Operators draw gas samples from an outdoor transformer relay through a ball cock with a 5 mm bore, and this piece turns the cock's outlet into the G1/8 male connection that their hoses need. The cock ends in a flat face, 19 mm across flats, with a G1/4 female thread 9 mm deep; a hand-tightened dust cap, 13 mm across and threaded G1/8 for 8.5 mm, screws on above. It meets gas and oil at up to 100 °C and 1 bar, 2.5 bar on test, must stay in the cock when the cap is undone, and is needed 2,000 times a year.

Two threads on one axis with a hexagon between them make this a lathe job. It is turned from free-cutting C360 brass and nickel plated for the weather.

The lower thread is G1/4 and 8 mm long. The cock's thread is 9 mm deep, so the hexagon lands on the cock's face before the end touches bottom. Thread sealant closes this joint and holds it when the cap is unscrewed. Pressure does little to it: on test the thrust is 0.25 × π × 6.6² = 34 N.

The hexagon is 16 mm across flats and 3 mm high. That is wider than both the G1/4 thread and the 13 mm cap, so it gives each a shoulder.

The upper thread is G1/8 and 7 mm long, short enough for the cap to close down on the hexagon. The bore is 5 mm, like the cock's, so the nipple does not narrow the passage.

The model, in CadQuery:

```python
"""Gas nipple."""

from math import cos, radians, tan
import cadquery as cq

G18, G14 = (9.728, 0.907), (13.157, 1.337)  # G1/8 and G1/4, ISO 228
NIPPLE_AF, NIPPLE_HEX, NIPPLE_DOWN, NIPPLE_UP, NIPPLE_BORE = 16, 3, 8, 7, 5
NIPPLE = (NIPPLE_AF, NIPPLE_HEX, (G14, NIPPLE_DOWN), (G18, NIPPLE_UP))
RELIEF, LEAD = 2, 0.8  # width of thread reliefs; their depth and the chamfers, in pitches


def turned(*points):
    """An outline of (radius, height) revolved about Z."""
    return cq.Workplane("XZ").polyline(points).close().revolve(360, (0, 0, 0), (0, 1, 0))


def hexagon(af, height):
    """A hexagon with its corners chamfered at 30 degrees."""
    r, drop = 0.6 * af, 0.1 * af * tan(radians(30))
    flat = af / 2 + 0.01
    blank = turned((0, 0), (flat, 0), (r, drop), (r, height - drop), (flat, height), (0, height))
    return cq.Workplane("XY").polygon(6, af / cos(radians(30))).extrude(height).intersect(blank)


def spigot(thread, length):
    """Outline of a male thread, from its relief to its chamfered tip."""
    r, lead = thread[0] / 2, LEAD * thread[1]
    root = [(r - lead, 0), (r - lead, RELIEF), (r, RELIEF)]
    return [*root, (r, length - lead), (r - lead, length)]


def fitting(af, height, below, above):
    """A hexagon on z = 0 with a male thread at each end."""
    lower = turned((0, 0), *spigot(*below), (0, below[1])).rotate((0, 0, 0), (1, 0, 0), 180)
    upper = turned((0, 0), *spigot(*above), (0, above[1])).translate((0, 0, height))
    return hexagon(af, height).union(lower).union(upper)


result = fitting(*NIPPLE).faces(">Z").workplane(origin=(0, 0, 0)).hole(NIPPLE_BORE)
```
